A bundle of eight cables leaves a fixed vertical tube in the centre of a robot's turret. We need a piece that turns with the turret, closes the gap round that tube against dust, and holds the plate that grips the cables.

Take the step in the turret's central bore as level 0. Below it the bore is 85 mm and holds a shaft seal, whose back is at -2. Above it the bore is 80 mm and at least 8 mm long. The piece goes in from below, before the seal.

The fixed tube is 65.1 mm outside and ends at +6. Its rubber grommet is 62 mm wide and ends at +10. The bought cable plate snaps into a 63 mm hole in a 6 mm wall, and reaches 3 mm below that wall at 66 mm diameter. Leave the cables at least 15 mm between grommet and plate, so that they are not pinched as they twist.

Above the turret's top a motor flange stands 45 mm from the axis. Cable pull is light. Yearly need: 300.

Everything here is round and the load is light, so I turn it from 6061-T6 aluminium tube.

It goes in from below, so I give it a foot of 84.8 mm diameter and 2 mm thickness. The foot stops against the step, and the seal's back closes up behind it, so cable pull cannot draw the hood out upward. Above the foot the outside is 80.08 mm, a light press in the 80 mm bore, which makes it turn with the turret and keeps dust out without screws.

The bore is 68 mm. That leaves 1.45 mm round the fixed tube, which must never touch, and passes the 62 mm grommet.

At the top the wall turns in to the cable plate's 63 mm hole, 6 mm thick, from +32 to +38. The plate's underside is then at +29, 19 mm above the grommet.

With a 40 mm radius the hood stands 5 mm clear of the motor flange.

CAD program (build123d, mm):

```python
"""Harness hood. The step in the turret's bore, level 0 in the brief, is at Z = 242 here."""

import math
from build123d import *

CUT = Mode.SUBTRACT


def along_z(x=0, y=0):
    return Plane((x, y, 0))


Z = along_z()


def rounded(points):
    """A face through corners (u, v) or (u, v, radius)."""
    corners, turns = [Vector(*p[:2]) for p in points], []
    for k, p in enumerate(points):
        here = corners[k]
        a, b = (corners[k - 1] - here).normalized(), (corners[(k + 1) % len(points)] - here).normalized()
        r, half = p[2] if len(p) > 2 else 0, math.radians(a.get_angle(b)) / 2
        turns.append([here + a * (r / math.tan(half)), here + (a + b).normalized() * (r / math.sin(half) - r), here + b * (r / math.tan(half))] if r else [here])
    return joined(turns)


def joined(turns):
    edges = []
    for turn, following in zip(turns, turns[1:] + turns[:1]):
        if len(turn) == 3:
            edges.append(Edge.make_three_point_arc(*turn))
        if (turn[-1] - following[0]).length > 1e-6:
            edges.append(Edge.make_line(turn[-1], following[0]))
    return Face(Wire(edges))


def spin(axis, profile, mode=Mode.ADD):
    """Revolves a profile of (radius, level[, corner radius]) about an axis."""
    revolve(axis.location * (Plane.XZ * rounded(profile)), Axis(axis.origin, axis.z_dir), mode=mode)


def machine(cuts):
    """Takes seats, flats and holes out of the part that is being built."""
    if cuts:
        add([solid for cut in cuts for solid in cut.solids()], mode=CUT)


J1_TUBE_D = 65
CHAMBER_TOP = 228
HOOD_D, HOOD_FOOT, HARNESS_TOP = 80, CHAMBER_TOP + 12, 284  # the hood that closes the J1 tube and turns the harness with the turret


def tube_profile(outside, inside, c=0.5):
    """Steps (diameter, from, to), outside and inside, as one profile with chamfered ends."""
    out = [(d / 2, z) for d, a, b in outside for z in (a, b)]
    hole = [(d / 2, z) for d, a, b in inside for z in (a, b)] or [(0, out[0][1]), (0, out[-1][1])]
    def eased(line, way):
        (r0, z0), (r1, z1) = line[0], line[-1]
        return [(r0 + way * c, z0), (r0, z0 + c), *line[1:-1], (r1, z1 - c), (r1 + way * c, z1)] if c and r0 and r1 else line
    return eased(out, -1) + eased(hole, 1)[::-1]


ENTRY_PLATE_D, ENTRY_PLATE_SPAN = 63, (HARNESS_TOP - 10, HARNESS_TOP - 4)
HOOD = tube_profile([(84.8, HOOD_FOOT, HOOD_FOOT + 2), (HOOD_D + 0.08, HOOD_FOOT + 2, ENTRY_PLATE_SPAN[1])], [(J1_TUBE_D + 3, HOOD_FOOT, ENTRY_PLATE_SPAN[0]), (ENTRY_PLATE_D, *ENTRY_PLATE_SPAN)])
profile = HOOD
cuts = ()

with BuildPart() as piece:
    spin(Z, profile)
    machine(cuts)

result = piece.part
```
